A servo motor's terminals and resolver sit in a round chamber at its rear. This cover closes the chamber against dust and oil mist and comes off for service.

Datum: the chamber's rear face, outward positive.

- Chamber mouth: 170 mm, at least 6 deep, to be sealed by a 166 x 2 O-ring.
- Four M5 holes, 10 mm of thread, on a 186 circle, 7.5° after each diagonal.
- The chamber's body is 190 mm square with corners turned to 202. Its face is plain on the 186 circle at 45° and 225°.
- A plastic guard over the resolver, 38 mm across, reaches to -2.5.
- A fan, with its plug, begins 31 mm behind the face and blows on the cover.
- The O-ring will stick after years at 100 °C; nobody should need to pry.
- 400 a year.

The cover carries no load, only a seal, so a 4 mm plate with a spigot is enough. I turn it from 6061-T6 bar and mill the flats; at 400 a year that needs no casting pattern.

The spigot is 169.95 mm across and 6 long. Its groove, 166.7 in diameter and 2.65 wide, squeezes the 2 mm O-ring by about a sixth in the 170 mm mouth. Inside, the spigot is hollowed from 158 mm at its end to 146 at the plate. The plate's inner face stays level with the joint and clears the guard by 2.5 mm.

Four 5.5 mm holes take the screws. Two more, threaded M5, lie over the plain spots at 45° and 225°. Two of the cover's own screws, turned into them, push it off the stuck O-ring evenly. All six holes lie outside the seal.

The model, in build123d:

```python
"""Rear cover."""

import math
from build123d import *

FRAME = 190  # across the flats of the cover and the chamber's body
DIAGONALS = [45, 135, 225, 315]
LEAD_IN = 1
EDGE_BREAK = 0.5
CLEARANCE = {3: 3.4, 4: 4.5, 5: 5.5, 6: 6.6}
STATOR_D = 170
SPIGOT_D = STATOR_D - 0.05
O_GROOVE_D, O_GROOVE_W, O_GROOVE_AT = 166.7, 2.65, 1.5
REAR_RELIEF_D = 202
COVER_T = 4
REAR_SCREW_CIRCLE = 186
REAR_SCREW_SPREAD = 7.5
COVER_SPIGOT_L = 6
COVER_DISH_D = 158
JACK_THREAD = 5  # two of the cover's screws push it off its O-ring


def polar(diameter, angle):
    return diameter / 2 * math.cos(math.radians(angle)), diameter / 2 * math.sin(math.radians(angle))


COVER_SCREWS = [polar(REAR_SCREW_CIRCLE, a + REAR_SCREW_SPREAD) for a in DIAGONALS]
COVER_JACKS = [polar(REAR_SCREW_CIRCLE, a) for a in DIAGONALS[::2]]


def half_section(points):
    """Half the section of a round piece, as (radius, z)."""
    with BuildSketch(Plane.XZ) as section:
        Polygon(*points, align=None)
    return section.sketch


def spigot(z, way, length):
    """A spigot's outline from its root at z to its end."""
    r, groove = SPIGOT_D / 2, O_GROOVE_D / 2
    steps = [(r, 0), (r, O_GROOVE_AT), (groove, O_GROOVE_AT), (groove, O_GROOVE_AT + O_GROOVE_W), (r, O_GROOVE_AT + O_GROOVE_W), (r, length - LEAD_IN), (r - EDGE_BREAK, length)]
    return [(radius, z + way * along) for radius, along in steps]


COVER_RIM = [(REAR_RELIEF_D / 2 - EDGE_BREAK, COVER_T), (REAR_RELIEF_D / 2, COVER_T - EDGE_BREAK), (REAR_RELIEF_D / 2, 0)]
COVER_DISH = [(COVER_DISH_D / 2, -COVER_SPIGOT_L), (COVER_DISH_D / 2 - COVER_SPIGOT_L, 0), (0, 0)]

with BuildPart() as cover:
    revolve(half_section([(0, COVER_T)] + COVER_RIM + spigot(0, -1, COVER_SPIGOT_L) + COVER_DISH), Axis.Z)
    Box(FRAME, FRAME, 4 * COVER_SPIGOT_L, mode=Mode.INTERSECT)
    with Locations(*COVER_SCREWS):
        Hole(CLEARANCE[5] / 2)
    with Locations(*COVER_JACKS):
        Hole(JACK_THREAD / 2)

result = cover.part
```
